- Forearm and hand of a robot's fixed right arm, which holds the edge of a tray. Patients see and touch it.
- Datum: the front end of a 15.9 mm steel tube that comes level from the elbow; straight for 109 mm.
- The upper arm's rounded shell ends about 80 mm behind the datum. The parts must not rub.
- Tray: 18 mm thick, top face 13 mm below the tube's axis. Its side edge runs about 54 mm inboard of the axis near the hand; its front corner is 70 mm ahead.
- An M4 screw comes up through the tray, 62 mm inboard and 33 mm ahead. It pulls the hand down onto the top face.
- The bent tube may put the hand 2.5 mm off its place.
- Load: 50 N at that screw.
- Disinfectant. Five needed yearly.

A hand that looks like one is a free-form shape, and only five a year are needed, so it is printed in nylon powder, filled and painted.

The arm slides onto the tube. Its bore is 16.3 mm, in a sleeve with 3.3 mm of wall, and ends 2 mm past the tube so that the arm can find its place. Round the sleeve the forearm is a 3 mm shell, tied to it by one upright and one level web of 3 mm.

At the tray the shape is cut back. The palm lies beside the edge with a 2.5 mm gap, which takes up the tube's error, and the thumb lies on the top face. From 23 mm ahead of the tube's end the hand is solid. The screw's M4 insert sits there. The arm can turn on its round tube, so the tube takes only the bending of 50 N × 33 mm, 1.7 N·m, through the wrist. The twist of 50 N × 62 mm, 3.1 N·m, is held by the screw, which clamps the thumb to the tray. Beside the screw the thumb reaches 8 mm further inboard, so the insert is pulled with 3.1 N·m / 8 mm + 50 N, about 440 N. Round an insert of 5 x 8 mm that is 3.5 MPa of shear, and printed nylon bears over 20. At the elbow the shell follows the upper arm 1 mm away.

The part in CadQuery (millimetres):

```python
"""Right forearm, drawn as the left one and mirrored.

The origin is the robot's, on the floor under its middle: x points to its left, -y ahead and z up.
The tube's front end is at (-154, -225, 1022). The ledge is the tray.
"""

import math
import cadquery as cq

WALL = 3  # of all shells
UPPER_ARM = [
    (152, -89, 967, 0, 16, 18), (153, -90, 972, 0, 29, 32), (154, -91, 984, 0, 39, 44), (156, -93, 1006, 0, 46, 51), (160, -91, 1040, 0, 49, 54),
    (170, -80, 1082, 4, 51, 55), (183, -62, 1135, 8, 52, 57), (196, -41, 1190, 13, 52, 59), (206, -23, 1240, 18, 52, 61), (211, -13, 1273, 22, 50, 60),
    (214, -9, 1294, 24, 47, 57), (216, -8, 1306, 24, 43, 53), (217, -7, 1313, 24, 36, 46), (218, -7, 1316, 24, 26, 36),
]
FOREARM = [
    (157, -112, 1025, 30, 34), (157, -135, 1025, 36, 41), (154, -165, 1023, 40, 45), (146, -200, 1020, 40, 44), (133, -235, 1016, 38, 40),
    (119, -262, 1011, 37, 35), (109, -280, 1009, 35, 30), (104, -292, 1009, 29, 23), (102, -299, 1009, 19, 15), (102, -302, 1009, 9, 7),
]
ARM_FULLNESS, FOREARM_FULLNESS = 3.2, 2.3
ELBOW_GAP = 1
PALM_GAP = 2.5
LEDGE_Z = 1009
LEDGE_TIP_Y = -307
LEDGE_CORNER = (98, -295)
LEDGE_ROOT = (108, -120)
MAST = 40
MAST_Y = 20
MAST_FRONT = MAST_Y - MAST / 2
HAND_SCREW = (92, -258)
BAR = 20
BAR_Z = 1228
BAR_Y = MAST_FRONT - BAR / 2
ARM_TUBE_D = 15.875
ARM_PATH = [(28, BAR_Y, BAR_Z), (214, BAR_Y, BAR_Z), (154, -88, 1022), (154, -225, 1022)]
PRINT_PLAY = 0.4  # on the diameter, where something goes into a printed hole
FRONT = (0, -1, 0)
LEFT = (1, 0, 0)


def oval(place, a, b, fullness, start):
    """A section of a limb; fullness 2 is an ellipse, 4 nearly square."""
    turns = [math.radians(start + 15 * k) for k in range(24)]
    reach = [(abs(math.cos(t)) ** fullness + abs(math.sin(t)) ** fullness) ** (-1 / fullness) for t in turns]
    points = [cq.Vector(a * r * math.cos(t), b * r * math.sin(t), 0) for t, r in zip(turns, reach)]
    edge = cq.Edge.makeSpline(points, periodic=True, parameters=list(range(25)))
    return cq.Wire.assembleEdges([edge]).moved(place)


def upper_arm(inset=0.0):
    ends = {0: inset, 1: inset * 0.7, 2: inset * 0.3, len(UPPER_ARM) - 3: -inset * 0.4, len(UPPER_ARM) - 2: -inset * 0.85, len(UPPER_ARM) - 1: -inset}
    sections = []
    for k, (x, y, z, tilt, a, b) in enumerate(UPPER_ARM):
        place = cq.Location(cq.Vector(x, y, z), cq.Vector(0, 1, 0), tilt) * cq.Location(cq.Vector(0, 0, ends.get(k, 0)))
        sections.append(oval(place, a - inset, b - inset, ARM_FULLNESS, 180))
    return cq.Workplane(obj=cq.Solid.makeLoft(sections))


def forearm(inset=0.0):
    rows = FOREARM[:-2] if inset else FOREARM
    sections = [
        oval(cq.Location(cq.Plane((x, y, z), LEFT, FRONT)), a - inset, b - inset, FOREARM_FULLNESS, 180)
        for x, y, z, a, b in rows
    ]
    return cq.Workplane(obj=cq.Solid.makeLoft(sections))


def below_ledge(z, grow=0.0):
    (x0, y0), (x1, y1) = LEDGE_ROOT, LEDGE_CORNER
    return (
        cq.Workplane("XY", origin=(0, 0, z))
        .moveTo(-x1 - grow, y1 - grow)
        .lineTo(-x0 - grow, y0)
        .lineTo(x0 + grow, y0)
        .lineTo(x1 + grow, y1 - grow)
        .threePointArc((0, LEDGE_TIP_Y - grow), (-x1 - grow, y1 - grow))
        .close()
        .extrude(-60)
    )


def make_left_forearm():
    (tube_x, _, tube_z), root = ARM_PATH[3], -158
    ribs = cq.Workplane(origin=(tube_x, root - 80, tube_z))
    room = (
        forearm(WALL)
        .cut(cq.Workplane("XZ", origin=(tube_x, root, tube_z)).circle((ARM_TUBE_D + 7) / 2).extrude(160))
        .cut(ribs.box(200, 160, WALL))
        .cut(ribs.box(WALL, 160, 200))
        .cut(cq.Workplane(origin=(120, HAND_SCREW[1] - 22, LEDGE_Z)).box(200, 64, 200))
        .cut(below_ledge(LEDGE_Z + WALL, WALL + PALM_GAP))
    )
    tip = cq.Workplane(origin=(0, LEDGE_TIP_Y, LEDGE_Z - 30)).box(2 * (LEDGE_CORNER[0] + PALM_GAP), 40, 60)
    socket = (
        cq.Workplane("XZ", origin=(tube_x, ARM_PATH[3][1] + 100, tube_z))
        .circle((ARM_TUBE_D + PRINT_PLAY) / 2)
        .extrude(102)
    )
    thumb = cq.Workplane(origin=(*HAND_SCREW, LEDGE_Z)).circle(5 / 2).extrude(11)  # M4 insert
    return (
        forearm()
        .cut(room)
        .cut(upper_arm(-ELBOW_GAP))
        .cut(below_ledge(LEDGE_Z, PALM_GAP))  # the palm lies beside the ledge, the thumb on it
        .cut(tip)
        .cut(socket)
        .cut(thumb)
    )


part = make_left_forearm()

result = part.mirror("YZ")
```
